- A thin white accent on the outer face of each wheel of a garden robot; purely for looks.
- Seat: a flat annulus on a black plastic wheel dish, from radius 57.0 to 62.1, which is the datum face. A lip 0.8 mm high surrounds it on the outside, and the inside is open.
- It is bonded on and must not peel when it brushes along edging stones.
- Nothing may stand more than 2 mm above the seat.
- Sun, mud, hosing.
- 240,000 a year.

White against black needs either a second colour in the dish's mould, masking and paint, or a separate ring. A separate ring in white ASA is the simplest: the colour goes all the way through, so scratches don't show black, and ASA keeps its shade in the sun.

It is 124 mm across and 4.6 mm wide, which covers most of the seat. The outer edge has 0.1 mm of room inside the lip, so the lip centres the ring while the adhesive sets.

At 1.6 mm thick, half its height is sheltered by the lip and 0.8 mm shows above it. The upper edges are rounded by 0.6 mm, so a stone slides off them. The flat back gives the adhesive the full width, and the sides lean in by 0.1 mm to leave the mould.

The model, in FreeCAD:

```python
"""Trim ring. Z is the wheel's axis and points outward; the seat lies at z = TRIM_Z, not at 0."""

import FreeCAD as App
import Part
from FreeCAD import Vector

TRIM_R = 62
TRIM_W = 4.6
TRIM_Z = 95.8

profile = Part.makePolygon([
    Vector(TRIM_R - TRIM_W, 0, TRIM_Z),
    Vector(TRIM_R, 0, TRIM_Z),
    Vector(TRIM_R - 0.1, 0, TRIM_Z + 1.6),
    Vector(TRIM_R - TRIM_W + 0.1, 0, TRIM_Z + 1.6),
    Vector(TRIM_R - TRIM_W, 0, TRIM_Z),
])
ring = Part.Face(profile).revolve(Vector(0, 0, 0), Vector(0, 0, 1), 360)

top_edges = [e for e in ring.Edges
             if isinstance(e.Curve, Part.Circle) and e.CenterOfMass.z > TRIM_Z + 1.5]
ring = ring.makeFillet(0.6, top_edges)

result = ring
Part.show(result)
```
